A hobby servo stands upright on this foot and drives a crank. Origin: x = 0 in the servo's mid-plane, y = 0 at the rear face of its ears, y pointing inward, z = 0 on the base plate. Sizes in mm.

- The servo's end is 20 wide and reaches back to y = 27.5; its last 1.6 is chamfered.
- The lower ear hangs 6.9 below that end, in front of y = 0, and must clear the base.
- Two M3 × 12 screws pass through the ear at x = ±5, 4.4 below the servo's end, and reach y = 8.9. Round each, a 4.26 sleeve enters the foot by 2.5.
- M3 screws rise 5.2 out of the base at (±15, 14.5) and (0, 34).
- Design load at stall: the servo presses down or pulls up with 70 N, and tips forward with 3.0 N m about the middle of its end and sideways with 1.7 N m.
- The ear alone cannot carry this.
- Indoors to 30 °C; 60 a year.

Since the ear cannot take the tipping moment, the servo's whole end must. The top has an epoxy bed of 17 × 23.5 mm, 0.2 mm deep, inside the chamfer; its rim sets the bond line. Force and moments give 70 / 400 + 3000 / 1565 + 1700 / 1132 ≈ 3.6 MPa at its worst corner, to be proved by test.

PLA suits room temperature and this number. The foot is printed on its sole, bed upward. At 9 mm high it holds the ear 2.1 mm off the base.

Three round lugs take heat-set inserts from below. The ear screws' nuts slide into slots from the sole, which the base then closes. The slots stop 0.9 mm under the bed, so no epoxy reaches the nuts.

The sleeve seats are drilled to 4.3 mm, 3 mm deep, because they position the servo while the epoxy cures.

CAD program (FreeCAD, mm):

```python
"""Servo foot. The servo's end is bonded to the top, and its lower ear is screwed to the face y = 0."""

import math
import FreeCAD as App
import Part
from FreeCAD import Vector

M3_CLOSE, M3_CLEAR = 3.2, 3.4
NUT_SLOT_W, NUT_SLOT_H, NUT_SLOT_PAST = 5.8, 2.7, 3.3  # slot for an ISO 4032 nut, and its end beyond the screw's axis
NUT_WALL, NUT_HOLE_L = 5.5, 10  # wall in front of an ear's nut, and the depth of the screw's hole
INSERT_D = 4
INSERT_L = 5
INSERT_ROOM = 1
INSERT_HOLE_L = INSERT_L + INSERT_ROOM
LEAD_IN = 0.4
DRILL_POINT = 118
SERVO_L = 40.7
SERVO_W = 20
EAR_PITCH_L = 49.5
EAR_PITCH_W = 10
FOOT_L, FOOT_H = 28, 9
LUG_D, LUG_X, LUG_Y, REAR_LUG_Y, LUG_BLEND = 8, 15, 14.5, 34, 1
FOOT_HOLES = [(-LUG_X, LUG_Y), (LUG_X, LUG_Y), (0, REAR_LUG_Y)]
BUSH_HOLE, BUSH_HOLE_L = 4.3, 3  # seat of the sleeve (bush) round each ear screw
BED_W, BED_L, BED_FRONT, BED_DEPTH = 17, 23.5, 1.5, 0.2  # epoxy bed that holds the whole end of the case down; its rim sets the bond line
EAR_SCREW_Z = FOOT_H - (EAR_PITCH_L - SERVO_L) / 2
Y_AXIS = Vector(0, 1, 0)


def drill_tip(d):
    """Length of a twist drill's point."""
    return d / 2 / math.tan(math.radians(DRILL_POINT / 2))


def line(*points):
    """Edges of an open polyline through (x, y) points."""
    return Part.makePolygon([Vector(x, y, 0) for x, y in points]).Edges


def arc(*points):
    """Edge of an arc through three (x, y) points."""
    return Part.Arc(*[Vector(x, y, 0) for x, y in points]).toShape()


w, r = SERVO_W / 2, LUG_D / 2
front, back = LUG_Y - r, LUG_Y + r
plan = Part.Wire(
    line((-LUG_X, front), (-w, front), (-w, 0), (w, 0), (w, front), (LUG_X, front))
    + [arc((LUG_X, front), (LUG_X + r, LUG_Y), (LUG_X, back))]
    + line((LUG_X, back), (w, back), (w, FOOT_L), (r, FOOT_L), (r, REAR_LUG_Y))
    + [arc((r, REAR_LUG_Y), (0, REAR_LUG_Y + r), (-r, REAR_LUG_Y))]
    + line((-r, REAR_LUG_Y), (-r, FOOT_L), (-w, FOOT_L), (-w, back), (-LUG_X, back))
    + [arc((-LUG_X, back), (-LUG_X - r, LUG_Y), (-LUG_X, front))]
)
foot = Part.Face(plan).extrude(Vector(0, 0, FOOT_H))

side_roots = [Vector(x, y, FOOT_H / 2) for x in (-w, w) for y in (front, back)]
rear_roots = [Vector(x, FOOT_L, FOOT_H / 2) for x in (-r, r)]
root_edges = [e for e in foot.Edges if any(e.CenterOfMass.distanceToPoint(p) < 1e-4 for p in side_roots + rear_roots)]
foot = foot.makeFillet(LUG_BLEND, root_edges)

cuts = []
for x, y in FOOT_HOLES:
    p = Vector(x, y, 0)
    cuts.append(Part.makeCylinder(M3_CLOSE / 2, FOOT_H, p))
    cuts.append(Part.makeCylinder(INSERT_D / 2, INSERT_HOLE_L, p))
    cuts.append(Part.makeCone(INSERT_D / 2 + LEAD_IN, INSERT_D / 2, LEAD_IN, p))

for x in (-EAR_PITCH_W / 2, EAR_PITCH_W / 2):
    # ear screws, and the seats of their bushes
    p = Vector(x, 0, EAR_SCREW_Z)
    cuts.append(Part.makeCylinder(M3_CLEAR / 2, NUT_HOLE_L, p, Y_AXIS))
    cuts.append(Part.makeCylinder(BUSH_HOLE / 2, BUSH_HOLE_L, p, Y_AXIS))
    cuts.append(Part.makeCone(BUSH_HOLE / 2, 0, drill_tip(BUSH_HOLE), p + Y_AXIS * BUSH_HOLE_L, Y_AXIS))
    # nut slots that the base closes
    cuts.append(Part.makeBox(NUT_SLOT_W, NUT_SLOT_H, EAR_SCREW_Z + NUT_SLOT_PAST, Vector(x - NUT_SLOT_W / 2, NUT_WALL, 0)))

# epoxy bed
bed = Part.makeBox(BED_W, BED_L, BED_DEPTH, Vector(-BED_W / 2, BED_FRONT, FOOT_H - BED_DEPTH))
cuts.append(bed.makeFillet(LUG_BLEND, [e for e in bed.Edges if e.Length < LUG_BLEND]))

for tool in cuts:
    foot = foot.cut(tool)

result = foot.removeSplitter()
Part.show(result)
```
